A small motor drives a propeller directly, and its own bearings must not carry the thrust. Design the part that passes the thrust from the motor's shaft to a separate ball bearing.

The datum is the bearing's face on the motor's side. The bearing is a 686: 6 x 13 x 5 mm, its inner ring 8.2 mm across. The shaft is 4 mm and round here. The motor's boss ends 4.5 mm before the datum, and a seal begins 7 mm after it. Before the bearing the surrounding bore is 10 mm.

The load is 21 N toward the motor, or 13 N away from it when the propeller reverses near the surface, at 3,300 rpm. The shaft has 0.3 mm of end play in the motor and must run in the middle of it, although pods differ slightly in length. The motor goes in after the bearing. The space is dry, unless the seal weeps. Six a year.

The end play rules out a fixed step on the shaft: the position has to be set for each pod. So this is a sleeve with a 4.02 mm bore, slid to a feeler and held by two M2 set screws at 90°. The screws are 2.5 mm long and end flush with the 9 mm body, which then passes down the 10 mm bore.

The journal is 5.99 mm. A shoulder 7.6 mm across and 0.4 mm high touches only the bearing's inner ring and keeps the body off the outer one. On the far side a groove 5.7 mm across takes a 0.7 mm snap ring, fitted once the motor is in, so the bearing is held both ways. The sleeve runs from -4 to 6.7 mm and clears boss and seal.

It is turned from 316, which survives a weeping seal. Journal, shoulder and bore are cut in one chucking, so that they run true to each other.

The model, in CadQuery:

```python
"""Thrust sleeve. Locates the bearing on the motor's shaft both ways. The bearing takes the propeller's 13 N and the sea's 8 N, of the 110 N that it may; the armature floats in its end play."""

import cadquery as cq

BEARING_W = 5
COUPLER_BORE = 4.02
THRUST_D, THRUST_BACK, THRUST_JOURNAL, THRUST_L = 9, -4, 5.99, 6.7  # the thrust sleeve, from its shoulder
THRUST_SHOULDER_D = 7.6
THRUST_SHOULDER_H = 0.4
THRUST_RING_D = 5.7
THRUST_RING_T = 0.7
THRUST_GROOVE_W = 0.8
THRUST_GROOVE = (BEARING_W + THRUST_RING_T - THRUST_GROOVE_W, BEARING_W + THRUST_RING_T)

THRUST_SCREW_Z = (THRUST_BACK - THRUST_SHOULDER_H) / 2

part = (
    cq.Workplane("XY", origin=(0, 0, THRUST_BACK))
    .circle(THRUST_D / 2)
    .extrude(-THRUST_SHOULDER_H - THRUST_BACK)
    .faces(">Z").workplane()
    .circle(THRUST_SHOULDER_D / 2)
    .extrude(THRUST_SHOULDER_H)
    .faces(">Z").workplane()
    .circle(THRUST_JOURNAL / 2)
    .extrude(THRUST_GROOVE[0])
    .faces(">Z").workplane()
    .circle(THRUST_RING_D / 2)
    .extrude(THRUST_GROOVE_W)
    .faces(">Z").workplane()
    .circle(THRUST_JOURNAL / 2)
    .extrude(THRUST_L - THRUST_GROOVE[1])
    .faces("<Z or >Z").edges().chamfer(0.3)
    .faces(">Z").workplane().hole(COUPLER_BORE)
    .faces("<Z").edges(cq.selectors.RadiusNthSelector(0)).chamfer(0.3)
)

screw = cq.Workplane("YZ", origin=(0, 0, THRUST_SCREW_Z)).circle(2 / 2).extrude(THRUST_D / 2)
for angle in (0, 90):
    part = part.cut(screw.rotate((0, 0, 0), (0, 0, 1), angle))

result = part
```
